Hand knob that winds a welding torch in and out. It hangs on an upright pinion shaft under a clamp. Distances run down from the face of the shaft's bush.

- Shaft: 7.95 mm, ending at 11 mm. A flat 6 long, 3.3 from the axis, is centred at 6 mm.
- The knob must not rub on the bush, and must come off with a hex key.
- The post's surface passes 25 mm from the shaft's axis.
- Moving the arm takes up to 50 N at the pinion's 6 mm pitch radius.
- Gloved, dirty hands; spatter now and then.
- 300 a year.

Winding needs 50 x 0.006 = 0.3 N m. At a 20 mm rim radius that is 15 N, easy with a glove, so the knob is 40 across. That leaves 5 mm to the post; a 50 mm knob would all but touch it.

It is turned from 6061 aluminium bar, which shrugs off spatter that would melt into plastic. Eight flutes, 1.2 deep, are milled with a 20 mm cutter for grip, and the rim's edges have 2 mm chamfers.

The knob is 15.8 long and starts 0.2 mm below the bush. Its 8 mm bore is blind, 11.6 deep plus the drill's point, so the shaft's end is covered and 1.8 mm of metal remains below. An M4 thread from the rim, 5.8 from the upper face, puts a set screw on the middle of the shaft's flat.

CAD program (OpenSCAD, mm):

```openscad
// Feed knob, drawn upside down: z runs down the shaft, and the bush's face lies at z = 25.

$fn = 96;

FEED_D = 8;
FEED_END = 36;
FEED_SET = 31;
KNOB_FROM = 25.2;
FEED_KNOB = [40, 41]; // diameter, z where it ends

KNOB_FLUTES = 8;
KNOB_FLUTE_D = 20;
KNOB_FLUTE = 1.2;
KNOB_BORE = FEED_END + 0.8 - KNOB_FROM;
KNOB_EDGE = 2; // chamfer
SET_D = 4;

eps = 0.01;

// Turned blank, chamfered at both ends.
module blank(d, end) {
    r = d / 2;
    rotate_extrude($fn = 192)
        polygon([
            [0, KNOB_FROM],
            [r - KNOB_EDGE, KNOB_FROM],
            [r, KNOB_FROM + KNOB_EDGE],
            [r, end - KNOB_EDGE],
            [r - KNOB_EDGE, end],
            [0, end]
        ]);
}

module knob_flutes(d, end) {
    for (k = [0 : KNOB_FLUTES - 1])
        rotate([0, 0, (180 + 360 * k) / KNOB_FLUTES])
            translate([d / 2 + KNOB_FLUTE_D / 2 - KNOB_FLUTE, 0, KNOB_FROM - eps])
                cylinder(d = KNOB_FLUTE_D, h = end - KNOB_FROM + 2 * eps);
}

// Drilled or reamed hole from z = 0 upward, with the drill's point.
module blind_hole(d, depth) {
    rotate_extrude()
        polygon([
            [0, -eps],
            [d / 2, -eps],
            [d / 2, depth],
            [0, depth + 0.3 * d]
        ]);
}

module knob(d, end) {
    difference() {
        blank(d, end);
        knob_flutes(d, end);
        translate([0, 0, KNOB_FROM])
            blind_hole(FEED_D, KNOB_BORE);
        // set screw, from the rim into the bore
        translate([0, 0, FEED_SET])
            rotate([0, 90, 0])
                cylinder(d = SET_D, h = d / 2 + eps);
    }
}

knob(FEED_KNOB[0], FEED_KNOB[1]);
```
